Closes the underside of a gear drive in a tilting sheet-metal frame. Datum: the spindle's axis; front is -y.

- Frame walls: inner faces at x ±78.5 and y ±69.
- Three posts with M4 threads at (57.2, ±33) and (-57.2, 33) end 2 mm below the big wheel, which is 117 mm across. The last also carries the motor cord's clip, under the guard.
- A motor bracket fills the front left corner, up to x -44 and y -18. Its legs run 6 mm further: one to the rear, from x -74 to -60, one to the right, from y -65 to -51. The motor hangs under it, 36 mm across, with its axis at (-60, -36).
- The spindle's end carries a 32 mm flange at welding voltage; the guard is earthed.
- A bolt in the front wall at x 5 is at welding voltage too: 11 mm wide, reaching in to y -63.
- It must come off for service.
- 3,000 a year.

With the posts ending in one plane, a flat sheet will do: 1.2 mm DC01, laser cut and powder coated, on three M4 screws in 4.5 mm holes.

The outline fills the frame to x ±77 and y ±67, which leaves gaps of 1.5 and 2 mm: too narrow for fingers, wide enough to lift the sheet in. At the front left it steps round the bracket's plate and both legs at 1.5 mm. The motor below reaches 0.5 mm past the sheet's edge there, so the sheet goes in and comes out 1 mm to the right of its place; the gap at the right wall allows that.

Two places need air instead of cover, because they carry the welding voltage. A 54 mm hole keeps 11 mm from the spindle's flange. The wheel's teeth still lie about 29 mm in from its edge, behind a 2 mm gap. A notch 15 mm wide and 6 mm deep in the front edge clears the live bolt by 2 mm on each side and at its end.

All the outline's corners have a 1.5 mm radius.

CAD program (FreeCAD, mm):

```python
"""Gear guard."""

import math
import FreeCAD as App
import Part
from FreeCAD import Vector


def polar(r, angle):
    return r * math.cos(math.radians(angle)), r * math.sin(math.radians(angle))


SHEET, BEND_R = 3, 3
BEND = SHEET + BEND_R
CLEAR = {3: 3.4, 4: 4.5, 5: 5.5, 6: 6.6}  # clearance holes, medium
BRACKET_X = (-76.5, -44)
BRACKET_Y = (-65, -18)
LEG_X = -74
LEG_W = 14
POST_R = 66
GUARD_T = 1.2
GUARD_GAP = 1.5
GUARD_X, GUARD_Y, GUARD_BORE = 77, 67, 54
GUARD_NOTCH = (15, 6)  # wide, deep: clear of the bolt in the front wall, which carries the welding voltage
GUARD_POSTS = [polar(POST_R, angle) for angle in (30, 330, 150)]  # the last one carries the motor cord's clip
HOLDER_X = 5

x, y = BRACKET_X[1] + GUARD_GAP, BRACKET_Y[1] + GUARD_GAP  # beside the bracket's plate
leg_x, leg_y = LEG_X + LEG_W + GUARD_GAP, BRACKET_Y[0] + LEG_W + GUARD_GAP  # beside its legs

points = [(GUARD_X, -GUARD_Y), (GUARD_X, GUARD_Y), (-GUARD_X, GUARD_Y), (-GUARD_X, y + BEND), (leg_x, y + BEND), (leg_x, y), (x, y),
          (x, leg_y), (x + BEND, leg_y), (x + BEND, -GUARD_Y)]
outline = Part.makePolygon([Vector(px, py, 0) for px, py in points + points[:1]])
guard = Part.Face(outline).extrude(Vector(0, 0, GUARD_T))
guard = guard.cut(Part.makeBox(*GUARD_NOTCH, GUARD_T, Vector(HOLDER_X - GUARD_NOTCH[0] / 2, -GUARD_Y, 0)))

# round all the corners of the outline
corners = [e for e in guard.Edges if e.BoundBox.ZLength > GUARD_T / 2]
guard = guard.makeFillet(GUARD_GAP, corners)

holes = [Part.makeCylinder(GUARD_BORE / 2, GUARD_T)]
holes += [Part.makeCylinder(CLEAR[4] / 2, GUARD_T, Vector(px, py, 0)) for px, py in GUARD_POSTS]
guard = guard.cut(holes)

result = guard
Part.show(result)
```
